This is the right-hand side of a toy's spring motor, and what keeps the two sides apart. Datum: centre of the torso floor's top; x left, y backward, z up.

- Inner face at x -8. The opposite plate's inner face is at x 8; it is 0.6 thick, with openings 4.1 high and 0.95 deep at (y, z) = (-13.2, 10.5), (-13.2, 32.5) and (13.2, 9).
- Shaft ends to carry: 2.44 mm at (-5.5, 20.5) and (0, 30.5), which share a gear mesh; 1.2 at (8.3, 37.4) and (2.5, 42.2); 2.1 at (7.8, 19.2) and (0, 10.5).
- A wheel 19.8 across turns about the first shaft.
- The floor and the back wall are 0.25 thick. The floor has slots 5 x 1.1 at x -8.3, y ±8. The back wall, inner face y 15.75, has one at z 34.
- A forced key puts 38 N on the first and fifth holes, and pushes the first shaft against this plate.
- 16,000 a year; the bearings are oiled.

The plates must stay parallel and 16 mm apart, or the shafts bind. Folding three bridges from this plate sets that distance without loose pillars: each ends in a shoulder against the other plate, and a 4 mm tang goes through and is folded over.

The big wheel reaches past the front bridges' plane, so one bridge lies below it and one above, each at least 0.55 mm clear at its nearest corner.

DC01 of 0.6 mm, zinc plated, is thick enough to be the bearing: 38 N / (2.1 x 0.6) = 30 MPa at the fifth hole. All holes are pierced in one stroke, so their distances repeat. The two that set the gear mesh are then shaved to 2.5 mm, for 0.06 mm of play; the others have 0.1.

The plate has no lightening windows, since it takes the push on the key. Two tabs go under the floor. A lug reaches back to the rear wall with a third, which steadies the top.

CAD program (build123d, mm):

```python
"""Motor frame. The right plate, with three bridges whose tangs are folded over the left plate. Here z is measured from the ground; the top of the torso's floor, the brief's datum, lies at z = TORSO_Z."""

from math import acos, cos, degrees, radians, sin
from build123d import *

TIN = 0.25
CORNER_R = 0.5  # inside radius at the corners of the folded shells
FOLD_R = 0.15  # inside radius of tabs and laps
TAB_W, TAB_L, TAB_TIP_R = 2.5, 2.0, 0.8
TORSO_D = 32
TORSO_Z = 54
KEY_Y, KEY_Z = -5.5, 74.5
PLATE_T, PLATE_X, PLATE_TOP, PLATE_CORNER_R = 0.6, 8, 99, 0.8
PLATE_FOLD_R, PLATE_TAB_L = 0.3, 3
LUG_Y, LUG_Z, LUG_H, LUG_FROM = TORSO_D / 2 - TIN, 88, 8, 78  # bears on the back
PLATE_CROWN = [(5, PLATE_TOP), (-1, PLATE_TOP), (-3, 92)]  # round the pallet's pivot
PLATE_TAB_Y, PLATE_TAB_W = 8, 4
BRIDGE_Y = 13
BRIDGE_TAB_W = 4
TANG_EAR = 1
BRIDGES = [(-1, 64.5, 5.5), (-1, 86.5, 9.4), (1, 63, 5.5)]  # side, z, width
PLATE_HALF = BRIDGE_Y - CORNER_R - PLATE_T
PLATE_ARCH = [(-4.5, TORSO_Z), (0, 58.5), (4.5, TORSO_Z)]  # between the tabs
PIVOT_PLAY = 0.1
POST_D, TENON_D = 2.5, 2.1  # anchor post and guide rod
MODULE = 0.4
MAIN_TEETH, CAM_TEETH, PINION_TEETH = 48, 45, 9
PIVOT_D = 1.2
BEARING_D = 2.5
FIRST_CENTRES = MODULE * (MAIN_TEETH + PINION_TEETH) / 2
SECOND_CENTRES = MODULE * (CAM_TEETH + PINION_TEETH) / 2
CAM_BEARING = degrees(acos(-KEY_Y / FIRST_CENTRES))  # the camshaft stands over the legs
ESCAPE_BEARING, PALLET_BEARING, PALLET_CENTRES = 40, 140, 7.5
ARBOR_CORE_D = 5.5
SPRING_T = 0.15
SPRING_FIRST_R, SPRING_PITCH, SPRING_HALF_TURNS = 3.1, 0.5, 29  # run down
EYE_LEAD = 5.5
EYE_SPREAD = 25
EYE_BEND_R = 1.5
EYE_GAP = 0.02
GUIDE_Z = 64.5


def polar(centre, radius, angle):
    return centre[0] + radius * cos(radians(angle)), centre[1] + radius * sin(radians(angle))


def meshed(bearing, wheel_teeth):
    """The turn at which a pinion, lying at that bearing from its unturned wheel, is in mesh."""
    return bearing + 180 + 180 / PINION_TEETH + bearing * wheel_teeth / PINION_TEETH


KEY_TURN = meshed(CAM_BEARING, MAIN_TEETH) * PINION_TEETH / MAIN_TEETH % (-360 / MAIN_TEETH)  # from upright, with the cams level
ARBOR_TURN = KEY_TURN + 135  # the key's wing lies on a diagonal of the square
ARBOR_AT = (KEY_Y, KEY_Z)
CAM_AT = polar(ARBOR_AT, FIRST_CENTRES, CAM_BEARING)
ESCAPE_AT = polar(CAM_AT, SECOND_CENTRES, ESCAPE_BEARING)
PALLET_AT = polar(ESCAPE_AT, PALLET_CENTRES, PALLET_BEARING)
SIDES = (-1, 1)
X, Y, Z = Vector(1, 0, 0), Vector(0, 1, 0), Vector(0, 0, 1)


def side_view(start, way, toward, steps, thick=TIN):
    """The edge of a bent strip whose middle leaves start along way. A step is a length or a bend (angle, inside radius); a positive angle turns toward."""
    at, ahead = Vector(0, 0), Vector(1, 0)
    with BuildSketch(Plane(start, x_dir=way, z_dir=way.cross(toward))) as view:
        with BuildLine():
            Line(at - Y * thick / 2, at + Y * thick / 2)
            for step in steps:
                half = Z.cross(ahead) * thick / 2
                if isinstance(step, tuple):
                    angle, radius = step
                    pivot = at + Z.cross(ahead) * (radius + thick / 2) * (1 if angle > 0 else -1)
                    for edge in (at - half, at + half):
                        ThreePointArc(*(pivot + (edge - pivot).rotate(Axis.Z, angle * k / 2) for k in range(3)))
                    at, ahead = pivot + (at - pivot).rotate(Axis.Z, angle), ahead.rotate(Axis.Z, angle)
                else:
                    for edge in (at - half, at + half):
                        Line(edge, edge + ahead * step)
                    at += ahead * step
            Line(at - Z.cross(ahead) * thick / 2, at + Z.cross(ahead) * thick / 2)
        make_face()
    return view.sketch


def flat_length(steps, thick=TIN):
    return sum(radians(abs(s[0])) * (s[1] + thick / 2) if isinstance(s, tuple) else s for s in steps)


def tab(root, way, toward, width, steps, folded=True, thick=TIN, tip_r=TAB_TIP_R):
    """A tab or flange with rounded corners; until it is folded it stands straight."""
    if not folded:
        steps = [flat_length(steps, thick)]
    with BuildPart() as part:
        extrude(side_view(Vector(root), way, toward, steps, thick), amount=width / 2, both=True)
        across = part.edges().filter_by(lambda e: abs(e.length - thick) < 1e-6 and e.geom_type == GeomType.LINE)
        fillet(across.sort_by_distance(root)[-2:], tip_r)
    return part.part


def clinch(root, way, toward, folded, width=TAB_W, through=TIN, length=TAB_L, thick=TIN, radius=FOLD_R):
    """A tab that passes a sheet and is folded flat on its far face, which lies `through` beyond the root."""
    return tab(root, way, toward, width, [through - radius, (90, radius), length], folded, thick)


def spring_coils():
    """Radius of the run-down spring at each half turn; the first lies on the core."""
    return [(ARBOR_CORE_D + SPRING_T) / 2] * 2 + [SPRING_FIRST_R + k * SPRING_PITCH / 2 for k in range(SPRING_HALF_TURNS - 1)]


EYE_R, EYE_OFFSET = (POST_D + PIVOT_PLAY + SPRING_T) / 2, (SPRING_T + EYE_GAP) / 2
EYE_FLANK = ((EYE_R + EYE_BEND_R) * cos(radians(EYE_SPREAD)) - EYE_BEND_R - EYE_OFFSET) / sin(radians(EYE_SPREAD))
EYE_L = (EYE_R + EYE_BEND_R) * sin(radians(EYE_SPREAD)) + EYE_FLANK * cos(radians(EYE_SPREAD))
LAP = Rot(0, 0, 180 * SPRING_HALF_TURNS) * Pos(spring_coils()[-1] + EYE_OFFSET, EYE_LEAD)  # between the two layers, where the eye opens
ANCHOR_AT = tuple((Pos(ARBOR_AT) * Rot(0, 0, ARBOR_TURN) * LAP * Pos(0, EYE_L)).position)[:2]


def shaved_holes(arbor_bearing_d, stock=0):
    return [(ARBOR_AT, arbor_bearing_d - stock), (CAM_AT, BEARING_D - stock)]


def plate_face(side, shaved, ears=()):
    """What both motor plates share: outline, lug for the back and bearing holes."""
    with BuildSketch(Plane.YZ.offset(side * PLATE_X)) as face:
        lug = [(PLATE_HALF, LUG_FROM), (LUG_Y, LUG_Z - LUG_H / 2), (LUG_Y, LUG_Z + LUG_H / 2)]
        Polygon((PLATE_HALF, TORSO_Z), *lug, *PLATE_CROWN, (-PLATE_HALF, PLATE_CROWN[-1][1]), (-PLATE_HALF, TORSO_Z), *PLATE_ARCH, align=None)
        for s, z, _ in ears:
            with Locations((s * PLATE_HALF, z)):
                Rectangle(2 * (BRIDGE_Y + PLATE_T + TANG_EAR - PLATE_HALF), BRIDGE_TAB_W + 2 * TANG_EAR)
        fillet(face.vertices(), PLATE_CORNER_R)
        holes = [*((at, PIVOT_D + PIVOT_PLAY) for at in (ESCAPE_AT, PALLET_AT)), *((at, TENON_D + PIVOT_PLAY) for at in (ANCHOR_AT, (0, GUIDE_Z)))]
        for at, diameter in shaved + holes:
            with Locations(at):
                Circle(diameter / 2, mode=Mode.SUBTRACT)
    return face.sketch


def plate_tabs(side, folded):
    """Two tabs are folded under the floor, and one behind the back."""
    x = side * (PLATE_X + PLATE_T / 2)
    roots = [*(((x, s * PLATE_TAB_Y, TORSO_Z), -Z) for s in SIDES), ((x, LUG_Y, LUG_Z), Y)]
    return [tab(root, way, -side * X, PLATE_TAB_W, [(90, TIN), PLATE_TAB_L], folded, PLATE_T) for root, way in roots]


folded = True
stock = 0

with BuildPart() as frame:
    extrude(plate_face(-1, shaved_holes(BEARING_D, stock)), amount=PLATE_T, dir=-X)
    for s, z, width in BRIDGES:
        steps = [PLATE_T, (90, CORNER_R), 2 * PLATE_X - CORNER_R]
        extrude(side_view(Vector(-PLATE_X - PLATE_T / 2, s * PLATE_HALF, z), s * Y, X, steps, PLATE_T), amount=width / 2, both=True)
        add(clinch((PLATE_X, s * (BRIDGE_Y + PLATE_T / 2), z), X, -s * Y, folded, BRIDGE_TAB_W, through=PLATE_T, thick=PLATE_T, radius=PLATE_FOLD_R))
    add(plate_tabs(-1, folded))

result = frame.part
```
